- Joins two neighbouring crank pins of a built-up crankshaft in a hand-rolled desk model. Eleven are stacked in each, 110 a year.
- Pins: both 35.1 mm from the crank axis and 150° apart round it, so 67.8 mm from each other. One stands on the front face, the other on the back.
- Each pin has a glued flange, 8 mm across, and three 0.7 mm wires on a 2.3 mm radius, 120° apart. One wire lies on the line from the pin to the crank axis.
- The wires carry 470 N mm about the pin at worst.
- Spokes sweep across both faces, 0.5 mm away. The crankshaft leans, so they rub, and can meet an edge 0.4 mm out of line.
- Beyond 7.1 mm from a pin's centre, it would hit the rim.
- Assemblers should not have to sort left from right.

The two pins and the crank axis form a triangle with 15° at each pin. The wires therefore lie 15° off this piece's centreline, on a side that depends on how it is turned. I give each boss three pairs of holes at ±15°, so it fits either way round and either side up. The twelve 0.75 mm holes are drilled in a jig, since they set the crankshaft's angles.

The blank is laser-cut from 3 mm plywood, which is light. Its shank is 6.8 mm wide: 470 N mm over about 21 mm³ makes 22 MPa. Fillets of 4 mm lead into 9.4 mm bosses.

Both faces are bevelled all round, 0.7 mm at 30°, on the router. That makes a ramp 0.4 mm deep for a spoke that comes in low, and leaves a flat just 8 mm across on each boss for the flange.

The model, in build123d:

```python
"""Web. Each boss has three pairs of key holes, so that the web fits either way round and either side up."""

import math
from build123d import *

SIDES = 12
THROW = 35.1                    # crank axis to crank pin
PIN_STEP = 360 / SIDES          # between the crank pins of neighbouring hinges
SKIP = 5                        # hinges from one spoke to the spoke behind it
WEB = 2 * THROW * math.sin(math.radians(SKIP * PIN_STEP / 2))
SHEET = 3
WEB_WIDE = 6.8
BOSS_D = 9.4
NECK_R = 4
BEVEL = 0.7                     # round both faces of spokes and webs, so that a spoke rides up a web's far boss
BEVEL_ANGLE = 30                # to the face: two bevels take a step of 0.8, twice what the play allows
KEYS = 3
KEY_CIRCLE_R = 2.3
KEY_D = 0.7
KEY_FIT = 0.05                  # the wires slide in and are glued
KEY_HOLE = KEY_D + KEY_FIT
KEY_OFFSET = 90 - SKIP * PIN_STEP / 2  # between a web and the crank's radius


def bossed_bar(long, wide, bosses):
    """The outline of a round-ended bar along x, with bosses blended into it."""
    with BuildSketch() as outline:
        with Locations((long / 2, 0)):
            SlotCenterToCenter(long, wide)
        with Locations(*[(x, 0) for x in bosses]):
            Circle(BOSS_D / 2)
        necks = [v for v in outline.vertices() if abs(abs(v.Y) - wide / 2) < 1e-6 and 1 < v.X < long - 1]
        fillet(necks, NECK_R)
    return outline.sketch


with BuildPart() as web:
    extrude(bossed_bar(WEB, WEB_WIDE, [0, WEB]), amount=SHEET)
    for side in (0, -1):
        face = web.faces().sort_by(Axis.Z)[side]
        chamfer(face.edges(), BEVEL, angle=BEVEL_ANGLE, reference=face)
    for x, inward in ((0, 0), (WEB, 180)):
        for offset in (-KEY_OFFSET, KEY_OFFSET):
            with Locations((x, 0)), PolarLocations(KEY_CIRCLE_R, KEYS, inward + offset):
                Hole(KEY_HOLE / 2)

result = web.part
```
